This is the bottom of a robot's control cabinet, which carries a second cabinet on its roof. Coordinates start at the middle of the cabinet's front lower edge: x forward, y across.

- Cabinet shell: 2 mm sheet, 540 mm deep and 792 wide outside, with 4 mm radii at the two rear corners. It stands on this part and is welded to it.
- Total mass above: about 240 kg, with the wiring.
- Four bought levelling feet with M10 studs, adjustable from outside.
- Twelve floor cables, 6 to 26 mm thick, come up between x −123 and −83, y −212 and 258. Their connectors, up to 46 mm across, are already on. A glued foam strip seals round them.
- A socket panel is welded on top, with its front face at x = −130.
- 30 a year.

The feet decide the thickness. With this plate's own 19 kg, each carries (240 + 19) × 9.81 / 4 = 635 N, and a 6 mm plate gives an M10 stud four full threads, with a lock nut under the plate. On top, that nut would lie inside the cabinet, and the feet couldn't be adjusted from outside alone. Below, the 20 mm stud still leaves 20 − 8.4 − 6 = 5.6 mm for levelling; the nut's height lifts the cabinet by 8.4 mm. The tapped holes stand on 480 × 692 mm, 30 mm from front and rear and 50 mm from the sides: wide for stability, close to the walls for strength. Over a strip 100 mm wide, 635 N × 50 mm gives about 53 MPa.

Separate cable holes would not pass fitted connectors. One slot, 47 × 488 mm, lets them through one after another and still leaves a flat border for the foam. Its rear edge keeps 5 mm from the socket panel, and its corners are rounded by 8 mm.

S235 plate welds well to the thin shell. Outline and slot are laser-cut, and the four M10 holes are then drilled in a jig and tapped. The rear corners follow the shell's 4 mm radii.

The model, in CadQuery:

```python
"""Controller floor."""

import cadquery as cq

# The middle of the cabinet front's lower edge is the origin, and the door looks to +x.
depth, width = 540, 792
SKIN = 2
LID = 6
ENTRY = ((-125, -78), (-220, 268))

lid = (
    cq.Workplane("XY")
    .box(depth, width, LID, centered=(True, True, False))
    .translate((-depth / 2, 0, 0))
    .edges("|Z and <X")
    .fillet(2 * SKIN)
)

# Tapped holes for the feet; their lock nuts go under the floor
lid = (
    lid.faces(">Z")
    .workplane(origin=(-depth / 2, 0, LID))
    .rarray(depth - 60, width - 100, 2, 2)
    .hole(10)
)

(x0, x1), (y0, y1) = ENTRY
entry = (
    cq.Workplane("XY", origin=(x0, y0, 0))
    .box(x1 - x0, y1 - y0, LID, centered=False)
    .edges("|Z")
    .fillet(8)
)

result = lid.cut(entry)
```
